The thumb hole of a scissor handle in glass-filled PP needs a surface that stays comfortable through an hour of cutting, under a thumb force of up to 150 N, and leaves at least 21 mm clear. Seen from the pivot centre, with y to the tips and z to the front, the hole narrows to a 29.2 mm circle centred at (-38, -68.3). This waist is tilted, from z = 4.1 at y = -53.7 to z = -2.6 at y = -82.9. The hole opens to an oval of 45 x 39 mm centred at (-36.9, -75.7) on the front rim, z = 7.5, and to one of 45 x 32 mm centred at (-35.7, -65) at the back, z = -5.5. The long axis of the front oval lies at 107° from x, turning toward y, and that of the back one at 57°. 500,000 are made a year.

Because the mouth and the back opening are not in line, the lining becomes a slanted funnel, and the thumb can enter at an angle without meeting an edge. I mould it in TPE directly into the hole. TPE bonds to PP, and the hard waist holds it from both sides.

The clear opening is 25 x 23.2 mm, which leaves room for a large thumb. It is set a little off the centre of the hard waist, so the skin is about 1.3 mm thick on the side toward the pivot and nearly 4 mm at the far side.

From there the surface flares smoothly to both faces. At the front it runs almost to the edge of the rim. At the back it stops at a flat land 1 mm wide, where the gate can sit out of sight and out of touch.

CAD program (CadQuery, mm):

```python
"""Thumb liner."""

from math import cos, hypot, radians, sin
import cadquery as cq

face_z = 5.5  # the handle's back face is at z = -face_z
gap = 0.25  # the plastic stands back from the shear plane
thumb_rows = [
    ((2, 6), 62, (1.5, 4)),
    ((-7.5, 3), 69, (-6, 2)),
    ((-11.5, -7.5), 77, (-9.7, -8)),
    ((-18.5, -18), 86, (-17, -19.3)),
    ((-28.5, -29), 97, (-27, -30.3)),
    ((-39, -41.3), 111, (-37.5, -42.5)),
    ((-49, -53), 128, (-47.8, -54)),
    ((-56, -63.5), 150, (-53.8, -63.5)),
    ((-58, -75), 178, (-55.3, -73.5)),
    ((-54.7, -86.5), 211, (-52, -82)),
    ((-46.5, -95.5), 244, (-45.3, -86.5)),
    ((-35, -99.2), 275, (-36.5, -86.5)),
    ((-24, -95.7), 303, (-28, -82.2)),
    ((-17, -85.5), 333, (-22, -76)),
    ((-15.4, -73.5), 3, (-18, -68)),
    ((-16.2, -61.5), 24, (-17, -59.5)),
    ((-14.8, -49.5), 37, (-16.5, -49)),
    ((-9.3, -37.5), 45, (-11.2, -36.5)),
    ((-1.2, -23.5), 50, (-2.8, -22.5)),
    ((6.5, -10), 54, (5, -9.2)),
    ((9, 0), 58, (7, -0.5)),
]
thumb_rim_w, thumb_flare, thumb_blend = 0.5, 4, 15  # the rim flares up from the shank, and blends into the sides
thumb_rim_z = 7.5
thumb_mouth = (-36.9, -75.7, 22.5, 19.6, 107)
thumb_waist = (-38.5, -67, 12.5, 11.6, 45)
thumb_exit = (-35.7, -65, 22.7, 15.9, 57)
thumb_seat = (-38, -68.3, 14.6, 14.6, 0)  # waist of the hard loop
round_h, round_w = 2.6, 2  # greatest rounding at the widest line, and at a face
liner_step, seat_land = 1.2, 0.7  # the step that a liner ends at, half the seat's waist
front_land, back_land = 0.15, 1  # flat edges of a liner; the back one takes the gate
coring, coring_y = 4.3, (-82, -56)  # the thumb seat deepens under its shank
twist_y = -43  # behind this the loops slant to suit a right hand
clear = 20  # default limit on how far toward() moves a point


def ease(y, start, end):
    t = min(max((y - start) / (end - start), 0), 1)
    return t * t * (3 - 2 * t)


def thumb_widest_z(x, y):
    return -gap + 5 * ease(y, twist_y, -95)


def thumb_waist_z(x, y):
    return 16.5 + 0.23 * y


def ring(points, z):
    """Points round an outline, at a height or on a surface."""
    return [cq.Vector(p.x, p.y, z(p.x, p.y) if callable(z) else z) for p in map(cq.Vector, points)]


def oval(x, y, long, short, slant, bearings=range(0, 360, 24)):
    radii = [long * short / hypot(short * cos(radians(b - slant)), long * sin(radians(b - slant))) for b in bearings]
    return [cq.Vector(x + r * cos(radians(b)), y + r * sin(radians(b)), 0) for r, b in zip(radii, bearings)]


def grown(points, by):
    """The anticlockwise outline, moved outward."""
    flat = ring(points, 0)
    return [p + (flat[(i + 1) % len(flat)] - flat[i - 1]).normalized().cross(cq.Vector(0, 0, by)) for i, p in enumerate(flat)]


def lifted(points, by):
    return [p + cq.Vector(0, 0, by) for p in points]


def raised(start, end, share):
    """The first ring, moved a share of the way to the heights of the second."""
    return [cq.Vector(p.x, p.y, p.z + (q.z - p.z) * share) for p, q in zip(start, end)]


def toward(start, end, share=0.6, most=clear):
    """The first ring, moved a share of the way to the second."""
    return [p + (q - p) * min(share, most / (q - p).Length) for p, q in zip(start, end)]


def rounding(middle, face):
    """Guide rings that run almost level into a face."""
    return [toward(face, raised(middle, face, 0.95), most=round_w), face]


def closed(points):
    return cq.Edge.makeSpline(points, periodic=True, parameters=list(range(len(points) + 1)))


def skin(back, middle, front, steps=24):
    """A smooth solid with flat ends. Its wall is upright at the middle ring and follows the guide rings on each side."""
    rise = [min(round_h, 0.6 * (p.z - b.z), 0.6 * (f.z - p.z)) for b, p, f in zip(back[-1], middle, front[-1])]
    stations = [k / 4 for k in range(4 * len(middle) + 1)]
    halves = []
    for guides, side in (back, -1), (front, 1):
        upright = [p + cq.Vector(0, 0, side * h) for p, h in zip(middle, rise)]
        curves = [closed(guide).positions(stations, mode="parameter") for guide in (middle, upright, *guides)]
        ribs = [cq.Edge.makeBezier(list(points)) for points in zip(*curves)]
        rows = zip(*[rib.positions([k / steps for k in range(steps + 1)], mode="parameter") for rib in ribs])
        halves.append([list(row) for row in rows])
    wall = cq.Face.makeSplineApprox(halves[0][:0:-1] + halves[1], tol=0.02, minDeg=3, maxDeg=3)
    ends = [cq.Face.makeFromWires(cq.Wire.assembleEdges([rim])) for rim in wall.Edges() if rim.IsClosed()]
    return cq.Solid.makeSolid(cq.Shell.makeShell([wall, *ends])).fix()


def thumb_form():
    """Outer shape of the thumb handle with its liner, before the loop is opened."""
    widest, bearings, back = zip(*thumb_rows)
    x, y, long, short, slant = thumb_mouth
    rim = ring(oval(x, y, long + thumb_rim_w, short + thumb_rim_w, slant, bearings), thumb_rim_z)
    widest, back = ring(widest, thumb_widest_z), ring(back, -face_z)
    edge, lip = raised(widest, rim, 0.48), rounding(widest, rim)[0]
    on_shank = [min(1, (r - p).Length / thumb_blend) for p, r in zip(edge, rim)]
    crown = [p + (q - cq.Vector(p.x, p.y, 0)) * k for p, q, k in zip(edge, grown(edge, -round_w), on_shank)]
    foot = [p + (q - p) * k ** 0.5 for p, q, k in zip(lip, toward(raised(rim, widest, 0.55), edge, most=thumb_flare), on_shank)]
    return skin(rounding(widest, back), widest, [crown, crown, foot, foot, lip, rim])


def seat():
    """The waisted hole in a hard loop that keys its liner in."""
    back = ring(oval(*thumb_exit), -face_z)
    waist = ring(oval(*thumb_seat), thumb_waist_z)
    front = ring(oval(*thumb_mouth), thumb_rim_z)
    under, over, lip = lifted(waist, -seat_land), lifted(waist, seat_land), lifted(front, -liner_step)
    floor = [
        cq.Vector(q.x, q.y, min(p.z + liner_step + coring * ease(p.y, *coring_y), u.z - 0.3))
        for p, q, u in zip(back, grown(back, -0.15), under)
    ]
    bowl = toward(raised(over, lip, 0.2), raised(lip, over, 0.8), 0.5)
    rings = (lifted(back, -1), floor, under, over, bowl, lip, lifted(front, 1))
    return cq.Solid.makeLoft([cq.Wire.assembleEdges([closed(points)]) for points in rings], True)


def hole():
    """The opening in a liner, flaring from the waist to both faces."""
    waist = ring(oval(*thumb_waist), thumb_waist_z)
    mouths = (
        ring(grown(oval(*thumb_exit), -back_land), -face_z - 0.05),
        ring(grown(oval(*thumb_mouth), -front_land), thumb_rim_z + 0.05),
    )
    back, front = ([toward(raised(waist, mouth, 0.6), mouth, 0.25), *rounding(waist, mouth)] for mouth in mouths)
    return skin(back, waist, front)


liner = (
    cq.Workplane(obj=seat())
    .intersect(cq.Workplane(obj=thumb_form()))
    .cut(cq.Workplane(obj=hole()))
)

result = liner
```
